Inside the top of a signpost's pole, something must carry the column of turning arms. Heights are from the pole's upper end.

- The pole is 304 stainless tube with a 127 mm bore. The seat for the column lies 13.5 mm below its end.
- The column's foot has a centring spigot, 63.5 mm across and 6 mm long, and six M6 threads on a 96 mm circle. Its rim, 126 mm across, has a 5 mm chamfer underneath, which leaves room for a weld. Below the spigot a 50 mm hub and nut hang down.
- Screws with 10 mm heads come from below, through an opening in the pole.
- When someone hangs on an arm, the column tips with 915 N m, and the hardest-worked screw pulls with 3.6 kN.
- The column comes off for service; this part stays in the pole for good.
- 60 a year, one to a pole.

Since it stays in a stainless pole, I weld it there and make it of the same 304. It is a flat ring, laser-cut from 10 mm plate and drilled.

The outside is 126.6 mm, which leaves 0.2 mm all round in the bore: it slides in and the weld, round its upper edge, closes the gap under the foot's chamfer. The 64 mm hole centres the column's spigot with 0.25 mm to spare on each side, and lets the 50 mm hub and nut through. Six 6.6 mm holes on the 96 mm circle take the screws, and leave whole metal under their heads on both sides.

Thickness follows from the tipping load. A screw pulls with 3.6 kN about 15 mm inside the weld, on a strip some 50 mm wide: 3,600 × 15.3 / (50 × 10² / 6) gives 66 MPa. A 5 mm ring would see four times that, more than 304 bears without bending.

CAD program (CadQuery, mm):

```python
"""Top ring, the way up it sits in the pole. z = 0 is its underside; the column's seat, 13.5 below the pole's end, is at z = 10."""

import cadquery as cq

RING_D = 126.6
RING_BORE = 64
RING_T = 10
RING_PCD = 96
CLEARANCE = {3: 3.4, 4: 4.5, 5: 5.5, 6: 6.6, 8: 9, 10: 11, 12: 14}

result = (
    cq.Workplane("XY")
    .circle(RING_D / 2)
    .circle(RING_BORE / 2)
    .extrude(RING_T)
    .cut(
        cq.Workplane("XY", origin=(0, 0, -1))
        .polarArray(RING_PCD / 2, 0, 360, 6)
        .circle(CLEARANCE[6] / 2)
        .extrude(RING_T + 2)
    )
)
```
